- Covers the place where a motor's power cable enters its steel frame, and is the upper jaw of the cable's grip.
- Datum: the frame's flat top face (height 0); z from the motor's mounting face, negative rearward; x across from the shaft.
- Frame: ends at z -37; a cover behind it lies 0.1 mm lower. M2 threads, 4 mm deep, at x -3.5 and 7.5, z -35.
- Phase wires rise at x -2, 0.6 and 3.2, z -31.2, through a rubber rim 1 mm thick that must be pressed down. The rubber's body below the rim, 0.2 mm oversize a side, seals the frame's slot.
- Earth screw at x 6.3, z -27.9; its tag is 3.4 mm high and its wire needs slack.
- Cable: 6 mm braid, leaving rearward at x 2, height 3.1. Drawn down on four wires it is 3.1 mm high.
- Lower jaw: centred at x 2, z -36, 3.6 mm wide, with ribs at z -35 and -37, height 2.4.
- Height limit 8 mm; IP55. 12,000 a year.

One hood can press the seal, shelter the wires and clamp the cable, all with the same two screws. It is moulded in glass-filled PBT, 14 x 15 x 7 mm, with outer walls of 1.1 mm and 1° of draft.

- The front room holds the three wires, the earth screw and the slack bow of its wire.
- Under the two screw bosses, a recess 0.8 mm deep presses the 1 mm rubber rim by a fifth. This holds the rim down at both ends, on about a tenth of its area; the rest lies free under the room, so the slot is sealed by the rubber's body and not by the hood's pressure.
- Toward the rear the room narrows to a channel. Two ribs in its roof come down to height 5.2, opposite those of the lower jaw. The gap of 2.8 mm squeezes the 3.1 mm bundle by a tenth.
- The screws stand either side of that grip, on seats 4.2 mm high. M2 x 8 screws with 0.8 mm of captive washers then reach 3 mm into the threads, and their heads stay below the top.
- The rear end overhangs the frame, raised by 0.4 mm to clear the cover behind.
- The foot is flat, to be bedded in sealant.

CAD program (build123d, mm):

```python
"""Power cover.

X runs along the shaft toward the mounting face, Y across it and Z up from the frame's top face.
The origin is the middle of the foot, at the brief's x 2, z -31.75.
"""

import math
from build123d import *

LEAD_IN = 0.3
FRAME_REAR = -37
SCREW_CLEAR = 2.3
WIRE_SLOT_W = 3.4
LAMINATIONS, LAMINATION_T, VARNISH = 45, 0.35, 0.01
STACK = LAMINATIONS * (LAMINATION_T + VARNISH)  # length of the stator's core, from which the phase wires' place follows
STACK_FRONT = -9.5
STACK_REAR = STACK_FRONT - STACK
REAR_INSULATOR_H = 3.4
RING_T = 1
RING_Z = STACK_REAR - REAR_INSULATOR_H - RING_T
PHASE_X, PHASE_STANDOFF = {"U": -2, "V": 0.6, "W": 3.2}, 1.1
PHASE_Z = RING_Z - PHASE_STANDOFF
SEAT_PLAY = 0.1
COVER_DRAFT = 1
POWER_COVER = (14, 15, 7)
POWER_COVER_X, POWER_COVER_Z = 2, -31.75
POWER_WALL, POWER_CORNER_R, POWER_EDGE_R = 1.1, 1, 0.5
POWER_SCREW_Z, POWER_SCREW_SPAN, POWER_SEAT_H = -35, 11, 4.2
NOTCH_R, NOTCH_WALL = 2.25, 0.8
POWER_LEAD_H = 3.1
MOUTH_W = 6.1
BRAID_NECK_D, BRAID_NECK_H, CHANNEL_W = 3.6, 3.8, 3.7
GRIP_Z, GRIP_LENGTH, GRIP_RIB_W, GRIP_GAP = -36, 3, 1, 2.8
POWER_GROMMET_T = 1
POWER_GROMMET_RIM = 0.5
POWER_GROMMET_EAR = (2.4, 7.8)
POWER_SQUEEZE = 0.2
HEEL_H = 0.4  # the cover's overhang stays this far above the frame's face, clear of the encoder cover
ON_BASE = (Align.CENTER, Align.CENTER, Align.MIN)
ON_TOP = (Align.CENTER, Align.CENTER, Align.MAX)


def slope(degrees):
    return math.tan(math.radians(degrees))


POWER_SCREWS = [(POWER_COVER_X + way * POWER_SCREW_SPAN / 2, POWER_SCREW_Z) for way in (-1, 1)]
WIRE_SLOT_X = PHASE_X["U"], PHASE_X["W"]


def across(z):
    """The plane parallel to the foot at height z."""
    return Plane.XY.offset(z)


def wire_slot(grow=0.0):
    """The frame's slot for the phase wires, long across the shaft; X = 0 on the wires' line, Y = 0 over the shaft."""
    with BuildSketch() as slot:
        with Locations((0, sum(WIRE_SLOT_X) / 2)):
            SlotCenterToCenter(WIRE_SLOT_X[1] - WIRE_SLOT_X[0], WIRE_SLOT_W + 2 * grow, rotation=90)
    return slot.sketch


POWER_SEATS = [(z - POWER_COVER_Z, x - POWER_COVER_X) for x, z in POWER_SCREWS]
GRIP_RIBS = [(way * (GRIP_LENGTH - GRIP_RIB_W) / 2, 0) for way in (-1, 1)]
GRIP_RIB_H = (BRAID_NECK_D - GRIP_GAP) / 2


def open_notch(x, y, r, z):
    """A round-ended notch about a screw, open toward the nearer side."""
    with BuildSketch(across(z)) as notch:
        with Locations((x, y + math.copysign(r, y))):
            SlotCenterToCenter(2 * r, 2 * r, rotation=90)
    return notch.sketch


def grommet_rim():
    """The power grommet's rim, with the ear that keys it and lies under the cover's far boss."""
    width, reach = POWER_GROMMET_EAR
    with BuildSketch() as rim:
        add(wire_slot(POWER_GROMMET_RIM))
        with Locations((-WIRE_SLOT_W / 2, 0)):
            RectangleRounded(width, reach, POWER_GROMMET_RIM, align=(Align.MIN, Align.MIN))
    return rim.sketch


def power_cover_hollow():
    """The room for wires and earth screw, the recess that presses the grommet, the channel with its two ribs, the mouth, the heel and the screw holes."""
    length, width, height = POWER_COVER
    grip, roof = GRIP_Z - POWER_COVER_Z, BRAID_NECK_H + BRAID_NECK_D / 2
    room_rear = grip + GRIP_LENGTH / 2
    with BuildPart() as hollow:
        with BuildSketch():
            with Locations((room_rear, 0)):
                RectangleRounded(length / 2 - POWER_WALL - room_rear, width - 2 * POWER_WALL, 0.5, align=(Align.MIN, Align.CENTER))
            for x, y in POWER_SEATS:
                add(open_notch(x, y, NOTCH_R + NOTCH_WALL, 0), mode=Mode.SUBTRACT)
        extrude(amount=height - POWER_WALL, taper=COVER_DRAFT)
        with BuildSketch():
            with Locations((PHASE_Z - POWER_COVER_Z, -POWER_COVER_X)):
                add(grommet_rim())
            offset(amount=SEAT_PLAY)
        extrude(amount=POWER_GROMMET_T - POWER_SQUEEZE)
        with BuildSketch(Plane.YZ.offset(-length / 2)):
            Trapezoid(CHANNEL_W + 2 * BRAID_NECK_H * slope(COVER_DRAFT), roof, 90 - COVER_DRAFT, align=(Align.CENTER, Align.MIN))
        extrude(amount=room_rear + length / 2 + 1)
        with Locations((grip, 0, roof)), Locations(*GRIP_RIBS):
            Box(GRIP_RIB_W, CHANNEL_W + LEAD_IN, GRIP_RIB_H, align=ON_TOP, mode=Mode.SUBTRACT)
        with BuildSketch(Plane.YZ.offset(-length / 2)):
            with Locations((0, POWER_LEAD_H)):
                Circle(MOUTH_W / 2)
            Polygon((-MOUTH_W / 2 - 0.1, 0), (MOUTH_W / 2 + 0.1, 0), (MOUTH_W / 2, POWER_LEAD_H), (-MOUTH_W / 2, POWER_LEAD_H), align=None)
        extrude(amount=grip - GRIP_LENGTH / 2 + length / 2)
        with Locations((FRAME_REAR - POWER_COVER_Z - LEAD_IN, 0)):
            Box(2 * POWER_WALL, width + 1, HEEL_H, align=(Align.MAX, Align.CENTER, Align.MIN))
        with Locations(*POWER_SEATS):
            Cone(SCREW_CLEAR / 2 + 0.03, SCREW_CLEAR / 2 - 0.03, POWER_SEAT_H, align=ON_BASE)
    return hollow.part


# Built lying as it is fitted, about the middle of its foot
length, width, height = POWER_COVER
with BuildPart() as cover:
    with BuildSketch():
        RectangleRounded(length, width, POWER_CORNER_R)
    extrude(amount=height, taper=COVER_DRAFT)
    fillet(cover.edges().group_by(Axis.Z)[-1], POWER_EDGE_R)
    for x, y in POWER_SEATS:
        extrude(open_notch(x, y, NOTCH_R, POWER_SEAT_H), amount=height, taper=-COVER_DRAFT / 2, mode=Mode.SUBTRACT)
    add(power_cover_hollow(), mode=Mode.SUBTRACT)

result = cover.part
```
